The side walls of an emulsion tank end in bare 6 mm plate edges. Each needs something inside it that stiffens the edge and turns back splash climbing the wall.

Take the knee of the wall's top edge as datum. Behind it the edge runs level for 300 mm, to a cross rail. In front it falls at 54° for 211 mm, where the lid ends. The shut lid lies on the edge itself, and its lips reach 14 mm inward from the wall's inner face, so stay below them. A rubber fin under the lid's front, 674 mm wide, swings down centrally between the two walls, which are 738 mm apart inside.

Loads are splash and a hand on the edge. Soap emulsion at 40 °C. Eighty a year, left and right together.

A ledge at right angles to the wall does both jobs: it stiffens the plate sideways, and splash runs into its underside. I make it a laser-cut strip of 4 mm S235 with one 54° bend, welded to the wall's inner face and painted with the tank.

- **Width:** the fin leaves (738 − 674)/2 = 32 mm on each side. The ledge is 30 mm wide, so the fin passes with 2 mm.
- **Height:** its top lies 6 mm below the edge, on the level and on the slope, clear of the lid's lips.
- **Length:** it starts at the cross rail and stops 4 mm short of the lid's end.

As a plain strip bent across its width it has no hand, so one part fits both walls.

The model, in build123d:

```python
"""Tank rim. The knee of the wall's top edge lies at y = -345, z = 1180; y runs backward, z up, and the left wall's inner face is x = 0."""

import math
from build123d import *

TANK_Z1 = 1180
KNEE_Y = -345
SLOPE = 54
RIM_W, RIM_T, RIM_DROP, RAIL_W = 30, 4, 6, 45
LID_SLOPE_L = 211


def sin(degrees):
    return math.sin(math.radians(degrees))


def cos(degrees):
    return math.cos(math.radians(degrees))


def tan(degrees):
    return math.tan(math.radians(degrees))


def down_slope(knee, along, above=0):
    """A point of the tank's sloping front, as (y, z)."""
    return knee[0] - along * cos(SLOPE) - above * sin(SLOPE), knee[1] - along * sin(SLOPE) + above * cos(SLOPE)


def side_plane(x=0):
    """Sketches in y and z; extrudes to the right."""
    return Plane.YZ.offset(x)


def outline(points, plane=Plane.XY):
    """A closed outline; a third number rounds that corner, or chamfers it if it is negative."""
    with BuildSketch(plane) as sketch:
        with BuildLine():
            Polyline(*[p[:2] for p in points], close=True)
        make_face()
        for p in points:
            if len(p) > 2:
                (fillet if p[2] > 0 else chamfer)(sketch.vertices().sort_by_distance((p[0], p[1], 0))[0], abs(p[2]))
    return sketch.sketch


def folded(points, thickness, radius, plane):
    """The section of a bent sheet: one face follows the points, and the metal lies to their left."""
    ways = [(Vector(b) - Vector(a)).normalized() for a, b in zip(points, points[1:])]
    near, far = [], []
    for p, u, v in zip(points, ways[:1] + ways, ways + ways[-1:]):
        q = Vector(p) + Vector(-u.Y - v.Y, u.X + v.X) * (thickness / (1 + u.dot(v)))
        turn = u.cross(v).Z
        radii = [(), ()] if abs(turn) < 1e-6 else [(radius + thickness,), (radius,)][::1 if turn > 0 else -1]
        near.append((*p, *radii[0]))
        far.append((q.X, q.Y, *radii[1]))
    return outline(near + far[::-1], plane)


knee = (KNEE_Y, TANK_Z1)
with BuildPart() as rim:
    extrude(folded([(-RAIL_W, TANK_Z1 - RIM_DROP), (KNEE_Y + RIM_DROP * tan(SLOPE / 2), TANK_Z1 - RIM_DROP), down_slope(knee, LID_SLOPE_L - 4, -RIM_DROP)], RIM_T, RIM_T, side_plane()), RIM_W)

result = rim.part
```
